A square-tube beam ends in a 45 degree cut and must carry a bolted-on swivel there. You're designing the piece welded between. Datum is the swivel's axis, with x up the slope and y sideways.

The beam's cut end is 84.9 mm along x and 60 mm along y, centred. The swivel's disc has a 50 mm locating spigot, 2 mm high, and behind it a bearing and nut up to 44 mm across that reach into the beam. It has M8 threads through its 12 mm thickness at x ±40, y ±42, and a 6 mm dowel at y −40. A lock plunger is screwed into it from the beam side at x +60, y 0: its hexagon, 14 mm across flats, stands 12 mm high on the disc beside your piece, with a 25 mm knob above. The screws go in from the beam side and must not come out beyond the disc. An O-ring in the disc, out to 66 mm diameter, seals against your face.

The load tilts the joint about y with 765 N·m. Keep inside 120 × 120 mm. Water is hosed at it. Yearly need: 60.

This is flat work: 8 mm stainless 304, laser cut, with only the dowel hole drilled. With 8 mm of plate, standard M8 × 20 screws fill the disc's 12 mm of thread and end flush.

The screws sit beside the beam, 12 mm out from its wall, so a 13 mm head clears it by 5.5 mm. The tilt pulls the upper pair with about 765 / 0.08 = 9.6 kN, or 4.8 kN each.

The outline is 104 × 108 mm over four rounded ears and drops to 98 × 94 mm between them. That saves weight and still leaves over 6 mm round the beam for the weld. At x +49 the edge also clears the corners of the lock plunger's hexagon by 2.9 mm, and the knob sits higher than the plate.

The 50.4 mm centre hole locates the spigot and lets the bearing and nut through. From there to the dowel hole the face is unbroken, so the O-ring has a full seat. The dowel hole is 6.2 mm, because it only sets the angle.

The part in build123d (millimetres):

```python
"""Beam flange."""

from build123d import *

M8_CLEAR = 9
BEAM_BOLTS, ARM_BOLTS = (40, 42), (30, 50)
CLOCK_R = 40
DOWEL_D = 6
FLANGE_T, EAR_R, WAIST = 8, 12, (49, 47)
PILOT_D = 50
BEAM_HOLES, ARM_HOLES = ([(x * i, y * j) for i in (1, -1) for j in (1, -1)] for x, y in (BEAM_BOLTS, ARM_BOLTS))
BEAM_DOWEL = (0, -CLOCK_R)


def outline(corners, plane=Plane.XY):
    """A sketch through corners (x, y) or (x, y, radius)."""
    with BuildSketch(plane) as sketch:
        with BuildLine():
            Polyline(*[c[:2] for c in corners], close=True)
        make_face()
        for x, y, radius in (c for c in corners if len(c) == 3):
            fillet(sketch.vertices().sort_by_distance((x, y, 0))[0], radius)
    return sketch.sketch


def both_sides(half):
    """Corners of an outline that is symmetric about the x axis."""
    return half + [(c[0], -c[1], *c[2:]) for c in reversed(half) if c[1]]


def drilled(plane, spots, d, depth=1000, both=True):
    """Holes in the part being built."""
    with BuildSketch(plane) as holes:
        with Locations(*spots):
            Circle(d / 2)
    extrude(holes.sketch, depth, both=both, mode=Mode.SUBTRACT)


def beam_flange_face():
    with BuildSketch() as face:
        (x, y), (waist_x, waist_y) = (v + EAR_R for v in BEAM_BOLTS), WAIST
        ear = [(waist_x, 12, 15), (x, y - 2 * EAR_R - 4, 15), (x, y, EAR_R), (x - 2 * EAR_R - 2, y, 12), (12, waist_y, 15)]
        add(outline(both_sides(ear + [(-c[0], *c[1:]) for c in reversed(ear)])))
        Circle(PILOT_D / 2 + 0.2, mode=Mode.SUBTRACT)
        with Locations(*BEAM_HOLES):
            Circle(M8_CLEAR / 2, mode=Mode.SUBTRACT)
    return face.sketch


with BuildPart() as flange:
    extrude(beam_flange_face(), FLANGE_T)
    drilled(Plane.XY, [BEAM_DOWEL], DOWEL_D + 0.2)

result = flange.part
```
